A depth camera looks out through a tinted window in a robot's nose. Design what holds it there and keeps stray light out. Measure from the front face of the steel bracket behind it, at the camera's centre; x forward.

The bracket has two 3.4 mm holes at y ±22.5. The camera is 90 wide, 25 high and 25 mm deep with 8 mm corners, weighs 72 g and gives off 2 W. Two M3 threads, 5 mm deep, lie in its back at y ±22.5. Its plug enters the right end, 8 mm ahead of the back. Its lenses lie 0.6 mm deep in its front, the outermost at y ±32. The window's inner face is a cylinder of 274.5 mm radius about a vertical axis at x -198; the lenses should stand 5 to 8 mm behind it and see 58 degrees up and down in all. A charging block lies 30 mm below centre, a scanner window 62 mm above. Sixty a year.

The window's face is at x 76.5 in the middle, and curves back to x 74.6 at y ±32. With the camera's back at x 45 its front is at x 70 and the lenses stand at x 69.4: the outermost 5.2 mm behind the window, and none more than 7.1 mm.

Stand-off and light shield become one piece. Its curved front and side openings would need a costly mould for 60 a year, so it is sintered in black PA12.

The camera sits in a pocket with 0.3 mm of play all round, inside 2.7 mm walls. Their front edge follows the window's curve and stops 1 mm short, so the piece never presses on the pane. The walls end at most 6.1 mm ahead of the lenses and 12.8 mm above and below centre, far outside the view.

Two posts, 10 mm wide, reach back to the bracket. Long M3 screws run through them in 4 mm holes into the camera. Between the posts the piece is open from bottom to top, so that air rises past the warm back. A 16 mm high opening in the right end lets the plug in.

CAD program (CadQuery, mm):

```python
"""Camera hood. It holds the camera out to the pane, and keeps stray light from between the two."""

import cadquery as cq

SIDES = (1, -1)
CLEAR = {3: 3.4, 4: 4.5, 5: 5.5, 6: 6.6, 10: 10.5}
BASE_R = 279.5
SKIN = 3
THIN = 2
NOSE_X = 198
CAMERA_SCREW_Y = 22.5
CAMERA = (25, 90, 25)
CAMERA_R = 8
CAMERA_STEM = 45
CAMERA_PLAY = 0.3


def block(xs, ys, zs):
    return cq.Workplane("XY", origin=(sum(xs) / 2, sum(ys) / 2, sum(zs) / 2)).box(
        abs(xs[1] - xs[0]), abs(ys[1] - ys[0]), abs(zs[1] - zs[0])
    )


def across(half):
    return -half, half


def rounded_bar(x, length, width, height, r):
    return cq.Workplane("YZ", origin=(x, 0, 0)).rect(width, height).extrude(length).edges("|X").fillet(r)


hood = rounded_bar(
    CAMERA_STEM - SKIN, 2 * CAMERA[0], CAMERA[1] + 2 * SKIN, CAMERA[2] + 2 * SKIN, CAMERA_R + SKIN
)
hood = hood.cut(
    rounded_bar(
        CAMERA_STEM,
        2 * CAMERA[0],
        CAMERA[1] + 2 * CAMERA_PLAY,
        CAMERA[2] + 2 * CAMERA_PLAY,
        CAMERA_R + CAMERA_PLAY,
    )
)
hood = hood.union(rounded_bar(0, CAMERA_STEM, 2 * CAMERA_SCREW_Y + 10, CAMERA[2], 5))

nose = cq.Workplane(cq.Plane(origin=(-NOSE_X, 0, 0), xDir=(-1, 0, 0), normal=(0, 0, 1))).cylinder(
    2 * CAMERA[2], BASE_R - SKIN - THIN - 1
)
hood = hood.intersect(nose)

hood = hood.cut(block((SKIN, CAMERA_STEM), across(CAMERA_SCREW_Y - 5), across(CAMERA[2])))  # air rises past the camera's back
hood = hood.cut(block((CAMERA_STEM, 2 * CAMERA_STEM), (-CAMERA[1], 0), across(8)))  # room for its plug

screws = (
    cq.Workplane("YZ")
    .pushPoints([(s * CAMERA_SCREW_Y, 0) for s in SIDES])
    .circle((CLEAR[3] + 0.6) / 2)
    .extrude(CAMERA_STEM)
)
hood = hood.cut(screws)

result = hood
```
